- Upper crossbar of the cage that tilts a cinema camera under a drone. It keeps the tops of the two side plates square and apart.
- Datum: the tilt axis, with z up; x runs along the axis.
- Side plates: inner faces at x = -55 and 80, 30 mm wide, ending at z = 77. Each has two countersunk M3 holes at y = ±9, z = 73.5, for screws that reach 5 mm past its inner face.
- The camera's top is at z = 66 and must not be touched.
- Load: take the camera's 2.5 kg at 2 g, 50 N, from any side.
- Mass so far above the tilt axis upsets the balance and should be low.
- Outdoors, 40 a year.

Between the camera and the top of the side plates there are 11 mm. A bar 7 mm thick uses them and leaves 4 mm over the camera. It is 135 mm long and 30 mm wide, as wide as the sides, so its ends seat on their full width and hold the cage square.

Solid, it would weigh 80 g. Two slots of 52 x 18 mm take out 34 g and leave a pair of rails 6 mm wide, tied by a 5 mm web. With 50 N in the middle and both ends held, the rails see 50 x 135 / 8 / 98 = 9 MPa and bend less than 0.1 mm, so the lighter bar is stiff enough.

It is milled from 7075 plate. Each end has two M3 threads, 7 mm deep, at half thickness. They end in solid metal, before the slots begin.

The model, in CadQuery:

```python
"""Cage top. Its underside is z = 0 here, 70 mm above the tilt axis; x and y are the brief's."""

import cadquery as cq

SIDES = (1, -1)
PITCH = {2: 0.4, 3: 0.5, 4: 0.7, 5: 0.8, 6: 1.0}

CAGE_LEFT, CAGE_RIGHT, CAGE_HALF, CAGE_T = -62, 87, 15, 7
CAGE_SPAN = CAGE_RIGHT - CAGE_LEFT - 2 * CAGE_T
CAGE_SCREWS = [(s * 9, CAGE_T / 2) for s in SIDES]


def cut_tapped(body, x, way, d, depth=7):
    """Cut the blind tapped holes of one bar end, going in along x."""
    end = body.copyWorkplane(cq.Workplane("YZ", origin=(x, 0, 0)))
    body = end.pushPoints(CAGE_SCREWS).circle(d / 2).cutBlind(way * depth)
    # the core drill goes three pitches deeper
    end = body.copyWorkplane(cq.Workplane("YZ", origin=(x, 0, 0)))
    return end.pushPoints(CAGE_SCREWS).circle((d - PITCH[d]) / 2).cutBlind(way * (depth + 3 * PITCH[d]))


thick = CAGE_T
slots = [(-16, 0, 52, 18), (41, 0, 52, 18)]

part = cq.Workplane("XY", origin=(CAGE_LEFT + CAGE_T, 0, 0)).box(
    CAGE_SPAN, 2 * CAGE_HALF, thick, centered=(False, True, False)
)
for x, y, length, width in slots:
    part = part.cut(cq.Workplane("XY").center(x, y).slot2D(length, width).extrude(thick))

for x, way in ((CAGE_LEFT + CAGE_T, 1), (CAGE_RIGHT - CAGE_T, -1)):
    part = cut_tapped(part, x, way, 3, 7)

result = part
```
